This small gear sits on the motor of a toy quadcopter's rotor drive and must turn a plastic gear of 60 teeth six times slower than itself, at up to 30,000 rpm and 8.3 mN m, or 15 mN m for half a second when a blade is blocked. From the motor's mounting face, the 2 mm shaft is 7 mm long with its last 5 mm knurled to 2.03 mm, a fixed boss round it is 1.6 mm high, and the mating teeth (module 0.5, 20°, profile shift -0.3) lie between 2.2 and 6.2 mm at a centre distance of 17.5 mm. Motor and gear are joined first and then pushed together through a 6.2 mm hole; the yearly need is 240,000.

A ratio of six against 60 teeth means 10 teeth of module 0.5. So few teeth are undercut at the root, so the profile is shifted outward by 0.3, which matches the mating gear and keeps the centre distance.

With that shift the tips would be 6.3 mm across and would not pass the 6.2 mm hole. They are topped to 6 mm, which still leaves a contact ratio of about 1.3.

Only 1 mm of metal is left between bore and tooth root, and at 30,000 rpm the teeth must run true. Brass C360 cuts cleanly: the blank is turned and reamed, then hobbed on its own bore. Blocked, the tooth force is 15 / 2.5 = 6 N, which is light for brass.

The length of 5 mm covers the mating face and the whole knurl. The 2 mm bore is 0.03 mm tight on it, and a 0.2 mm chamfer leads it on.

CAD program (build123d, mm):

```python
"""Pinion. Its end at z = 0 faces the motor and sits 2 mm above the motor's mounting face."""

from math import acos, cos, degrees, pi, radians, sin, tan
from build123d import *

MODULE = 0.5
PINION_TEETH = 10
SHIFT = 0.3
PINION_BACKLASH = 0.05
PINION_L = 5
PINION_BORE = 2
PINION_D = 6  # its tips are topped, so that it passes the hole that centres the motor; contact ratio 1.3


def polar(radius, angle):
    return radius * cos(radians(angle)), radius * sin(radians(angle))


def spaced(first, last, count):
    return [first + (last - first) * k / (count - 1) for k in range(count)]


def holes(places, d, start, end):
    with Locations(*[(x, y, (start + end) / 2) for x, y in places]):
        Cylinder(d / 2, abs(end - start), mode=Mode.SUBTRACT)


def teeth(count, shift, backlash, tip_d):
    """The outline of an involute spur gear with a tooth on +x."""
    pitch = MODULE * count / 2
    base, tip, root = pitch * cos(radians(20)), tip_d / 2, pitch - MODULE * (1.25 - shift)
    involute = lambda angle: tan(angle) - angle
    half = lambda r: degrees((pi / 2 + 2 * shift * tan(radians(20)) - backlash / MODULE) / count + involute(radians(20)) - involute(acos(min(base / r, 1))))
    flank, edges = spaced(max(base, root), tip, 4), []
    for k in range(count):
        middle, following = 360 * k / count, 360 * (k + 1) / count
        rising, falling = ([Vector(*polar(r, middle + way * half(r))) for r in flank] for way in (-1, 1))
        feet = [Vector(*polar(root, angle)) for angle in (middle - half(root), middle + half(root), (middle + following) / 2, following - half(root))]
        edges += [Edge.make_spline(rising), Edge.make_three_point_arc(rising[-1], polar(tip, middle), falling[-1]), Edge.make_spline(falling[::-1]), Edge.make_three_point_arc(*feet[1:])]
        if base > root:
            edges += [Edge.make_line(feet[0], rising[0]), Edge.make_line(falling[0], feet[1])]
    return Face(Wire(edges))


PINION_CHAMFER = 0.2

with BuildPart() as pinion:
    extrude(teeth(PINION_TEETH, SHIFT, PINION_BACKLASH, PINION_D), amount=PINION_L, dir=(0, 0, 1))
    holes([(0, 0)], PINION_BORE, 0, PINION_L)
    chamfer(pinion.edges().filter_by(GeomType.CIRCLE).group_by(Axis.Z)[0].sort_by(SortBy.RADIUS)[0], PINION_CHAMFER)

result = pinion.part
```
